Stationary contact for one pole of a transfer switch, 63 A, opened under load 1,500 times. y is from the shaft's axis toward this contact's cable; heights are off the base.

- Cable clamp: cage 10.4 wide inside, y 27.5 to 37.5. An M5 screw presses down with 2 kN, and the cable's blade is pulled up against height 50. A thin sensing lead may end near here too.
- The blade hangs from the axis at height 40 and is fed from above. Closed, it presses outward with 12.6 N at height 17. A silver tip, 4 x 5 x 1.2, goes on our part there, its back at y 5.9.
- Arc plates stand at y 3.8 and below, heights 4 to 21. The arc must run down into them.
- The blade's carrier swings out to y 17.3 at height 49.
- Chamber: 12.8 wide, floor at 2, end wall at y 25. A groove 10.3 wide, heights 50 to 52, leads over the end wall and out to y 39.9; a lid closes it at height 52. A wall at y 7.9, up to height 20, and a low ridge at y 5.8 can hold a foot.

24,000 a year.

One copper strip can be clamp face, conductor and arc runner. It is 10 x 2 mm, so 63 / 20 = 3.2 A/mm2, and fits the 12.8 mm chamber. A progressive die makes its three bends; silver plating keeps the clamped face from oxidising.

The tongue lies at heights 50 to 52 and runs through the cage. The strip then drops at y 22.5, which leaves 4.2 mm to the swinging carrier, and crosses inward at height 24, above the tip.

That height matters. The current reaches the tip from above, running down the leg, and goes back up the blade. The magnetic force of this loop drives the arc downward. The leg runs on below the tip to the chamber's floor, so the arc's foot can travel along it beside the plates.

The leg's back lies against the wall at y 7.9, which takes the blade's 12.6 N, and its foot stands between that wall and the ridge. The groove over the end wall keeps the tongue from turning, and the lid keeps it down. So the contact needs no screw of its own.

CAD program (build123d, mm):

```python
"""Fixed contact. Terminal tongue, return loop, and the leg that carries the tip and runs the arc down to the plates."""

from build123d import *

WALL = 2
BLOCK_H = 52
STRIP_W, STRIP_T, STRIP_R, STRIP_LEG, STRIP_END = 10, 2, 1.6, 22.5, 39.8
LOOP_Z = 24
TIP_T = 1.2
BLADE_W = 7
CONTACT_Y = BLADE_W / 2 + 2 * TIP_T  # face of the fixed contact's leg


def bent(path, t, r):
    """The section of a sheet, t thick, whose middle follows the path, with bends of inside radius r."""
    points = [Vector(*p) for p in path]
    ways = [(b - a).normalized() for a, b in zip(points, points[1:])]
    turns = list(zip(ways[:1] + ways, ways + ways[-1:]))
    mitres = [Vector(-a.Y - b.Y, a.X + b.X) * (t / 2 / (1 + a.dot(b))) for a, b in turns]
    with BuildSketch() as section:
        Polygon(*[p - m for p, m in zip(points, mitres)], *[p + m for p, m in zip(points, mitres)][::-1], align=None)
        for p, m, (a, b) in list(zip(points, mitres, turns))[1:-1]:
            inward = m if a.cross(b).Z > 0 else -m
            fillet(section.vertices().sort_by_distance(p + inward)[0], r)
            fillet(section.vertices().sort_by_distance(p - inward)[0], r + t)
    return section.sketch


STRIP_Z = BLOCK_H - STRIP_T / 2

leg = CONTACT_Y + STRIP_T / 2
path = [(STRIP_END, STRIP_Z), (STRIP_LEG, STRIP_Z), (STRIP_LEG, LOOP_Z), (leg, LOOP_Z), (leg, WALL)]
with BuildPart() as contact:
    extrude(Plane.YZ * bent(path, STRIP_T, STRIP_R), STRIP_W / 2, both=True)

result = contact.part
```
